- Spans a computer case above the motherboard; carries drives at the right and seven card holders at the left.
- Datum: middle of its underside; x right, y back, z up; mm.
- Seats: flat at z 0, from x ±192 outward, with M3 threads at x ±197, y ±30. It goes in from above between rims 406 apart. The cover is at z 19.
- Holders: at x -50.3 and every 20.32 to the left. Arms 14.4 wide with hubs 8.6 across turn on one 3 mm rod, axis y -25, z -1.75. Behind it, sliders 10 wide run under the bridge, each on an M3 screw that travels from y 24 to -8 and clamps anywhere.
- Drives hang below, between x -36 and 191: two 3.5 inch or three 2.5 inch, by their standard bottom holes.
- Loads: 15 N of drives; up to 10 N upward from each holder.
- 3,000 a year.

Seven holders push up with 70 N. A flat strip of 1.2 x 96 would bow some 20 mm over the 394 span. Folded to a hat section 13.2 high, with its lips turned outward, it has about 2,200 mm⁴ even through the windows, and bows about 0.1 mm. It is 404 long, so it drops between the rims, and it stays under the cover.

The hubs stand higher than the underside, so each gets a window of 15 x 20. Slots 3.4 wide take the screws, and a pressed rib on either side keeps the slider straight with 0.2 of play.

The rod lies in eight lanced hooks that face each other in turn and so form its bearing. A dimple stops it at one end, and a screw's head shuts it in at the other. Drives bear on dimples 1.2 deep with 3.8 holes.

Ribs, dimples and hooks all point down; only the tapped collar for the rod's screw points up. The galvanised sheet is punched with its underside up, then folded.

The model, in CadQuery:

```python
"""Bridge, drawn in its place in the case: the brief's datum lies at x 0, y 353, z 156.8 (BRIDGE_Y, BRIDGE_Z)."""

import cadquery as cq
from math import cos, sqrt, tan

T, R = 1.2, 1.2                         # thickness and inside bend radius
M3_CLEAR = 3.4
COLLAR = {3: 1.1, 4: 1.3}               # height of a tapped collar
SIDES = (-1, 1)
SLOT_PITCH = 20.32
SLOTS = 8
LAST_SLOT = -58
SLOT_X = [LAST_SLOT - SLOT_PITCH * i for i in range(SLOTS)]
BRIDGE_Y, BRIDGE_Z, BRIDGE_X, BRIDGE_WIDTH, BRIDGE_TOP, BRIDGE_LIP = 353, 156.8, 202, 96, 170, 7
BRIDGE_SCREW = (197, 30)
DRIVES_X, DRIVE35, DRIVE25, DRIVE_HOLE, DIMPLE = 77.5, (95.25, 76.2, 44.45), (61.72, 76.6), 3.8, (6.5, T)
DRIVE35_PITCH = 124.25
HOLDER_X = [x + 7.7 for x in SLOT_X[:-1]]       # over the cards
HOLDER_WINDOW, HOLDER_Y, THUMB_Y, HOLDER_TRAVEL, GUIDE = (15, 20), 328, 377, 32, (36, 2, 1)
ROD_X = (-185, -37)
ROD_HOOK = (3, 12, 4.5)
SLIDER = (10, 9, 5.2)


def on(origin, normal, x_dir=(1, 0, 0)):
    """A place on a face, with z along its normal."""
    return cq.Plane(origin, x_dir, normal).location


def shifted(place, x=0, y=0, z=0):
    """The place moved along its own axes."""
    return place * cq.Location((x, y, z))


def behind(places, depth):
    """The same places on a face that lies deeper and looks the other way."""
    return [p * cq.Location((0, 0, -depth), (1, 0, 0), 180) for p in places]


UP = (0, 0, 1)
DOWN = (0, 0, -1)
BACK = (0, 1, 0)
BRIDGE_SCREWS = [on((a * BRIDGE_SCREW[0], BRIDGE_Y + b * BRIDGE_SCREW[1], BRIDGE_Z + T), UP) for a in SIDES for b in SIDES]
DRIVE35_X = [DRIVES_X + a * DRIVE35_PITCH / 2 + b * DRIVE35[0] / 2 for a in SIDES for b in SIDES]
DRIVE25_X = [DRIVE35_X[0] + DRIVE25[0], DRIVES_X - DRIVE25[0] / 2, DRIVES_X + DRIVE25[0] / 2, DRIVE35_X[3] - DRIVE25[0]]
DIMPLES = [on((x, BRIDGE_Y + s * DRIVE35[1] / 2, BRIDGE_Z), DOWN) for x in DRIVE35_X[::3] + DRIVE25_X[::3] for s in SIDES] + [
    on((x, BRIDGE_Y + DRIVE35[1] / 2 - DRIVE35[2], BRIDGE_Z), DOWN) for x in DRIVE35_X]
TWIN_PITCH = DRIVE35_X[1] - DRIVE25_X[1]        # two holes this close share one long dimple
TWIN_DIMPLE = (TWIN_PITCH + DIMPLE[0], *DIMPLE)
TWINS = [on(((DRIVE35_X[i] + DRIVE25_X[i]) / 2, BRIDGE_Y + s * DRIVE35[1] / 2, BRIDGE_Z), DOWN) for i in (1, 2) for s in SIDES]
TWIN_HOLES = [shifted(p, x=s * TWIN_PITCH / 2) for p in TWINS for s in SIDES]
GUIDES = [on((x + s * (SLIDER[0] / 2 + 2.2), THUMB_Y - HOLDER_TRAVEL / 2, BRIDGE_Z), DOWN, BACK) for x in HOLDER_X for s in SIDES]
ROD_HOOKS = [shifted(on((HOLDER_X[0] + SLOT_PITCH * (0.5 - i), HOLDER_Y, BRIDGE_Z), DOWN, ((-1) ** i, 0, 0)), y=0.3) for i in range(SLOTS)]
ROD_STOP, ROD_STOPS = (3, T), [on((ROD_X[1] + 2.9, HOLDER_Y, BRIDGE_Z), DOWN)]
ROD_SCREWS = [on((ROD_X[0] - 3.2, HOLDER_Y, BRIDGE_Z), DOWN)]       # its head shuts the rod in
BRIDGE_TAPS = behind(ROD_SCREWS, T)


def folded(points, width, t=T, r=R):
    """Sheet whose middle follows the points in the YZ plane, with its width centred on that plane."""
    corners = [cq.Vector(p) for p in points]
    runs = [(b - a).normalized() for a, b in zip(corners, corners[1:])]
    normals = [cq.Vector(-d.y, d.x) for d in runs]
    middle = [(corners[0], normals[0])]
    for i, corner in enumerate(corners[1:-1]):
        into, out = runs[i], runs[i + 1]
        half_angle = into.getAngle(out) / 2
        setback = (r + t / 2) * tan(half_angle)
        rise = (r + t / 2) * (1 / cos(half_angle) - 1)
        middle += [
            (corner - into * setback, normals[i]),
            (corner + (out - into).normalized() * rise, (normals[i] + normals[i + 1]).normalized()),
            (corner + out * setback, normals[i + 1]),
        ]
    middle.append((corners[-1], normals[-1]))

    left = [(p + n * (t / 2)).toTuple()[:2] for p, n in middle]
    right = [(p - n * (t / 2)).toTuple()[:2] for p, n in reversed(middle)]
    sheet = cq.Workplane("YZ", origin=(-width / 2, 0, 0)).moveTo(*right[-1])
    for side in (left, right):
        sheet = sheet.lineTo(*side[0])
        for i in range(1, len(side) - 1, 3):
            sheet = sheet.lineTo(*side[i]).threePointArc(side[i + 1], side[i + 2])
        sheet = sheet.lineTo(*side[-1])
    return sheet.close().extrude(width)


def placed(tool, places):
    """A copy of the tool at each place."""
    return cq.Workplane().newObject([tool.val().moved(p) for p in places])


def holes(body, places, d, t=T):
    return body.cut(placed(cq.Workplane().circle(d / 2).extrude(-t), places))


def tapped_collars(body, places, d):
    body = body.union(placed(cq.Workplane().circle((d + T) / 2).extrude(COLLAR[d]), places))
    return holes(body, [shifted(p, z=COLLAR[d]) for p in places], d, COLLAR[d] + T)


def embosses(body, places, length, width, height, t=T):
    """A rib or, if it is as long as wide, a dimple; the sizes are those of its flat top."""
    if length > width:
        form = cq.Workplane().slot2D(length + 2 * height, width + 2 * height)
    else:
        form = cq.Workplane().circle(width / 2 + height)
    form = form.extrude(height, taper=45)
    return body.union(placed(form, places)).cut(placed(form, [shifted(p, z=-t) for p in places]))


def hooks(body, places, width, length, height):
    """Cuts an opening of that size, and stands in it the strip that comes out of it."""
    root, top = -length / 2, height - T / 2
    tip = length / 2 - height * (sqrt(2) - 1)
    opening = cq.Workplane().rect(width, length).extrude(-T)
    strip = folded([(root - T, -T / 2), (root, -T / 2), (root + height, top), (tip, top)], width, r=0.1)
    return body.cut(placed(opening, places)).union(placed(strip, places))


def mirrored(points):
    """A section from its right half, which is given from the middle outward."""
    return [(-x, y) for x, y in reversed(points)] + points


half, lip = BRIDGE_WIDTH / 2 - T / 2, BRIDGE_TOP - T / 2
section = mirrored([(half, BRIDGE_Z + T / 2), (half, lip), (half - T / 2 + BRIDGE_LIP, lip)])
bridge = folded([(BRIDGE_Y + y, z) for y, z in section], 2 * BRIDGE_X)

windows = (
    cq.Workplane(origin=(0, 0, BRIDGE_Z))
    .pushPoints([(x, HOLDER_Y) for x in HOLDER_X])
    .rect(*HOLDER_WINDOW)
    .extrude(T)
)
thumb_slots = (
    cq.Workplane(origin=(0, 0, BRIDGE_Z))
    .pushPoints([(x, THUMB_Y - HOLDER_TRAVEL / 2) for x in HOLDER_X])
    .slot2D(HOLDER_TRAVEL + M3_CLEAR, M3_CLEAR, 90)
    .extrude(T)
)
bridge = bridge.cut(windows).cut(thumb_slots)

bridge = holes(bridge, BRIDGE_SCREWS, M3_CLEAR)
bridge = embosses(bridge, DIMPLES, DIMPLE[0], *DIMPLE)
bridge = embosses(bridge, TWINS, *TWIN_DIMPLE)
bridge = holes(bridge, [shifted(p, z=DIMPLE[1]) for p in DIMPLES + TWIN_HOLES], DRIVE_HOLE)
bridge = embosses(bridge, GUIDES, *GUIDE)
bridge = embosses(bridge, ROD_STOPS, ROD_STOP[0], *ROD_STOP)
bridge = tapped_collars(bridge, BRIDGE_TAPS, 3)
bridge = hooks(bridge, ROD_HOOKS, *ROD_HOOK)     # they face each other in turn, and so form the rod's bearing

result = bridge
```
